- Right half of the hollow body that joins a tail boom to its fin and houses the rudder's servo. Both booms use it.
- Datum: x forward, heights from the boom's axis.
- Boom: 51 mm across, ending at x = -1279. A 47.9 mm sleeve reaches 70 mm into the body.
- Left half: meets it on the middle plane. A separate tip follows at x = -1644.
- Fin root: nose x = -1255, hinge x = -1563, 34 mm thick. Its 1.1 mm skins start at height 114, with M4 inserts (5 mm holes) at x = -1513 and -1412, height 122.
- Fin spar: 16 mm tube, foot at x = -1424, height 45. Spar and hinge lean aft 14.6 degrees.
- Rudder: 10 mm bush on the hinge; its nose has a 10 mm radius.
- Servo: four 2.9 mm tapping screws, 49 and 90 mm ahead of the hinge. Its rod pulls with 150 N.
- Rudder hatch: closes the servo's way out through the left half. Its two M3 screws hold in inserts in this half (4 mm holes from the middle plane), at x = -1531, height 68, and x = -1478, height 24.
- 80 a year.

Round boom, aerofoil fin, spar seat, bush seat and servo mount all flow into one another, so the body is printed in PA12. Parting it along the middle plane lets the fitter lay spar, rudder and servo into this half before the other closes over them.

The wall is 1.4 mm. Material stays solid only where something is held: round the spar at its foot and again at the skins' seam, round the rudder's bush, and behind the inserts and the servo's screws. Two spar seats well apart hold the fin upright better than one.

Above height 114 a tongue steps in under the skins and rises 16 mm, so that they lie flush and can be screwed on. The rear edge of the fin's root stops 12 mm ahead of the hinge, which leaves the rudder's nose 2 mm to turn. The half is about 370 mm long, and is printed standing on end.

CAD program (FreeCAD, mm):

```python
"""Tail cone right."""

import math
import FreeCAD as App
import Part
from FreeCAD import Vector

X = Vector(1, 0, 0)
Y = Vector(0, 1, 0)
SIDES = (-1, 1)  # right, left
BOND = 0.15
FIT = 0.1
SKIN = 1.1
PRINT_WALL = 1.4
NOSE_R = 10
SHROUD = 7
SHORT_LINK = 60
EYE_W = 4
SMALL_SERVO = (34, 15, 34)
BOOM_D = 51
BOOM_X = (-1279, -178)
CONE_ROWS = [(-1440, 0, 25.5), (-1565, 8.5, 17), (-1635, 14.5, 10.5), (-1674, 17, 5), (-1680, 17, 2)]  # x, height, radius
FIN_SEAM = 114
FIN_TOP = 358
FIN_LAP = 16
FIN_ROWS = ((-1255, 0, -1395, 0, 17, -1563, 0), (-1455, 0, -1540, 0, 12.5, -1656, 0))
RUDDER_SWEEP = math.degrees(math.atan2(FIN_ROWS[0][5] - FIN_ROWS[1][5], FIN_TOP))
RUDDER_LINK = 8
FIN_SCREWS = (-1513, -1412)
TAIL_SPAR_X = -1505
TAIL_SPAR = (16, 1)


def rod(at, way, d, length):
    return Part.makeCylinder(d / 2, length, at, way)


def block(xs, ys, zs, place=App.Placement()):
    (x0, x1), (y0, y1), (z0, z1) = map(sorted, (xs, ys, zs))
    box = Part.makeBox(x1 - x0, y1 - y0, z1 - z0, Vector(x0, y0, z0))
    return box.transformed(place.toMatrix())


def hole(at, along, d, depth):
    """A hole that is drilled in a jig."""
    return dict(at=at, along=along, d=d, depth=depth)


def drill(shape, holes):
    return shape.cut([rod(h["at"] - h["along"], h["along"], h["d"], h["depth"] + 1) for h in holes])


def mix(a, b, f):
    return tuple(p + (q - p) * f for p, q in zip(a, b))


def contour(row, side):
    """One side of an aerofoil from its nose aft to the shroud ahead of the hinge."""
    nose_x, nose_z, crown_x, crown_z, half, hinge_x, hinge_z = row
    crown, hinge = crown_z + side * half, hinge_z + side * NOSE_R
    points = []
    for i in range(10):
        t = math.radians(10 * i)
        points.append(Vector(crown_x + (nose_x - crown_x) * math.cos(t),
                             nose_z + (crown_z - nose_z) * math.sin(t) ** 2 + side * half * math.sin(t), 0))
    end = 1 - SHROUD / (crown_x - hinge_x)
    for i in range(1, 9):
        w = end * i / 8
        points.append(Vector(crown_x + (hinge_x - crown_x) * w, crown + (hinge - crown) * w ** 1.8, 0))
    return points


def inset(points, side, depth):
    """The contour moved inward."""
    moved = [points[0] - X * depth]
    for i in range(1, len(points)):
        along = (points[min(i + 1, len(points) - 1)] - points[i - 1]).normalize()
        inward = Vector(-along.y * side, along.x * side, 0)
        moved.append(points[i] + inward * depth)
    return moved


def curve(points):
    spline = Part.BSplineCurve()
    spline.interpolate(Points=points, Parameters=[float(i) for i in range(len(points))])
    return spline.toShape()


def loop(points):
    """A closed wire of a curve through the points, with a straight line between its ends."""
    return Part.Wire([curve(points), Part.LineSegment(points[-1], points[0]).toShape()])


def outline(row, depth=0):
    """A whole aerofoil, from its lower rear end round the nose to its upper rear end."""
    lower, upper = (inset(contour(row, side), side, depth) for side in SIDES)
    return lower[:0:-1] + upper


def fin_row(h):
    return mix(*FIN_ROWS, h / FIN_TOP)


def fin_body(bottom, top, depth=0):
    wires = [loop([Vector(p.x, p.y, h) for p in outline(fin_row(h), depth)]) for h in (bottom, top)]
    return Part.makeLoft(wires, True, True)


RUDDER_TILT = App.Rotation(Y, -RUDDER_SWEEP)
RUDDER_WAY = RUDDER_TILT.multVec(Vector(0, 0, 1))


def handed(v, side):
    """A point or direction of the left side, on that side."""
    return Vector(v[0], side * v[1], v[2])


def rudder_plane(h):
    return App.Placement(Vector(fin_row(h)[5], 0, h), RUDDER_TILT)


def height_at(row, x, side):
    points = contour(row, side)
    a, b = next((a, b) for a, b in zip(points, points[1:]) if b.x <= x)
    return a.y + (b.y - a.y) * (x - a.x) / (b.x - a.x)


def ring(x, h, r):
    circle = Part.Circle(Vector(x, 0, h), X, r)
    circle.XAxis = Vector(0, -1, 0)
    return Part.Wire([circle.toShape()])


def cone_body(depth):
    """A straight sleeve behind the boom, then the taper."""
    front = BOOM_X[0] - FIT + 2 * depth
    back = CONE_ROWS[0][0]
    sleeve = rod(Vector(back, 0, 0), X, BOOM_D - 2 * depth, front - back)
    rows = CONE_ROWS[:3] if depth else CONE_ROWS
    return sleeve.fuse(Part.makeLoft([ring(x, h, r - depth) for x, h, r in rows], True, True))


RUDDER_BUSH_D = 10
RUDDER_BUSH = (8, 20)


def servo_holes(size):
    length, thickness, height = size
    return [(x, z) for x in (-thickness / 2 - 3.5, length - thickness / 2 + 3.5) for z in (7, height - 7)]


def fin_spar_at(h):
    return Vector(TAIL_SPAR_X, 0, FIN_TOP) + RUDDER_WAY * ((h - FIN_TOP) / RUDDER_WAY.z)


RUDDER_SERVO = rudder_plane(RUDDER_LINK) * App.Placement(Vector(SHORT_LINK, 0, EYE_W / 2 + 5), App.Rotation())
FIN_SPAR_FOOT = 45
FIN_SCREW_SEATS = [(x, height_at(fin_row(FIN_SEAM + FIN_LAP / 2), x, 1) + 0.4, FIN_SEAM + FIN_LAP / 2) for x in FIN_SCREWS]
RUDDER_HATCH_SCREWS = [rudder_plane(RUDDER_LINK).multVec(Vector(x, 0, z)) for x, z in ((48, 50), (88, -6))]


def tail_cone_holes(side):
    holes = [hole(handed(p, side), Y * -side, 5, 11) for p in FIN_SCREW_SEATS]
    if side < 0:
        holes += [hole(RUDDER_SERVO.multVec(Vector(x, -SMALL_SERVO[1] / 2 + 5, z)), Y * -1, 2.3, 7.5) for x, z in servo_holes(SMALL_SERVO)]
        holes += [hole(p, Y * -1, 4, 8) for p in RUDDER_HATCH_SCREWS]
    return holes


def tail_cone():
    """The boom's cone and the fin's root as one hollow body, with the tongue that the fin's skins lap."""
    hinge = rudder_plane(RUDDER_LINK)
    ahead = block((12, 500), (-30, 30), (-150, 200), hinge)

    room = fin_body(3, FIN_SEAM - 3, PRINT_WALL).common(ahead.translated(X * PRINT_WALL))
    room = room.cut(block((BOOM_X[0] - 3, -1200), (-30, 30), (-5, BOOM_D / 2 + 3)))
    tongue_room = fin_body(FIN_SEAM - 6, FIN_SEAM + FIN_LAP + 1, SKIN + BOND + PRINT_WALL).common(ahead.translated(X * 3))
    room = room.fuse([cone_body(PRINT_WALL), tongue_room])
    room = room.cut(block((-10, 10), (-20, 20), (-3, 14), App.Placement(fin_spar_at(FIN_SPAR_FOOT), RUDDER_TILT)))
    room = room.cut(block((-10, 10), (-20, 20), (-1, 25), App.Placement(fin_spar_at(FIN_SEAM), RUDDER_TILT)))
    room = room.cut(block((-9, 9), (-20, 20), (RUDDER_BUSH[0], 30), hinge))
    bosses = [rod(Vector(x, s * 6, h), Y * s, 10, 14) for x, _, h in FIN_SCREW_SEATS for s in SIDES]
    bosses += [rod(h["at"], Y * -1, 6.6, 20) for h in tail_cone_holes(-1)[2:6]]
    room = room.cut(bosses)
    room = room.cut([rod(p - Y * 30, Y, 9.5, 60) for p in RUDDER_HATCH_SCREWS])

    cone = fin_body(1, FIN_SEAM).common(ahead)
    cone = cone.cut(rod(Vector(BOOM_X[0] - FIT, 0, 0), X, BOOM_D + 2 * BOND, 60))
    tongue = fin_body(FIN_SEAM - 5, FIN_SEAM + FIN_LAP, SKIN + BOND).common(ahead.translated(X))
    cone = cone.fuse([cone_body(0), tongue])
    cone = cone.cut(room)
    return cone.cut([
        rod(hinge.Base, RUDDER_WAY, RUDDER_BUSH_D + FIT, 25),
        rod(fin_spar_at(FIN_SPAR_FOOT), RUDDER_WAY, TAIL_SPAR[0] + 0.2, 120),
    ])


TAIL_TIP_X = -1644  # parted to fit the printer
side = -1

half = tail_cone().common(block((TAIL_TIP_X, -1200), (side * FIT / 2, side * 40), (-40, 200)))
half = drill(half, tail_cone_holes(side))

result = half
Part.show(result)
```
